A bolted-down indexing fixture needs keys that line its base up with a machine table. Each sits in a groove 14 mm wide and 3 mm deep in the cast iron base, and drops into a 14 mm T-slot. An M5 x 16 cap screw, with a head 8.5 mm across and 5 mm high, holds it from below in a hole tapped 10.5 mm deep from the groove's floor. The two keys stand 70.5 mm apart, and a 1,000 N side cut acts 100.5 mm beyond the front one. If the clamping slips, that key takes 2.4 kN. Coolant and chips are about, and we need 1,000 keys a year.

The width does the work, so it is ground to 13.98 mm, which leaves 0.02 mm in the groove. The key is milled from 16MnCr5, then case-hardened so that its flanks survive being dropped into slots.

It is 19 mm long. With the groove's broken edge, about 2.5 mm of flank bears on the iron, so 2.4 kN gives 2,400 / (2.5 × 19) = 51 MPa, which grey iron carries. At 12.5 mm high it reaches 9.5 mm into the table.

The counterbore is 9.5 mm across and leaves 7.3 mm under the screw head. The head then ends 0.2 mm below the key's face, and 8.7 mm of screw goes into the base. A 0.5 mm chamfer round the outer face leads the key into the slot.

CAD program (OpenSCAD, mm):

```openscad
// Table key, drawn upside down: z = 0 lies on the groove's floor, and +z points down into the table.

$fn = 96;

KEY_W = 14;
KEY_L = 19;
KEY_T = 12.5;
KEY_HOLE = 5.5;
KEY_BORE = 9.5;
KEY_SEAT = 7.3;
CHAMFER = 0.5;
eps = 0.01;

// A box standing on z = 0, with its top edges chamfered by c.
module chamfered_box(w, l, t, c) {
    hull() {
        translate([-w / 2, -l / 2, 0])
            cube([w, l, t - c]);
        translate([-w / 2 + c, -l / 2 + c, 0])
            cube([w - 2 * c, l - 2 * c, t]);
    }
}

module key() {
    difference() {
        chamfered_box(KEY_W - 0.02, KEY_L, KEY_T, CHAMFER);
        translate([0, 0, KEY_SEAT])
            cylinder(d = KEY_BORE, h = KEY_T - KEY_SEAT + eps);
        translate([0, 0, -eps])
            cylinder(d = KEY_HOLE, h = KEY_T + 2 * eps);
    }
}

key();
```
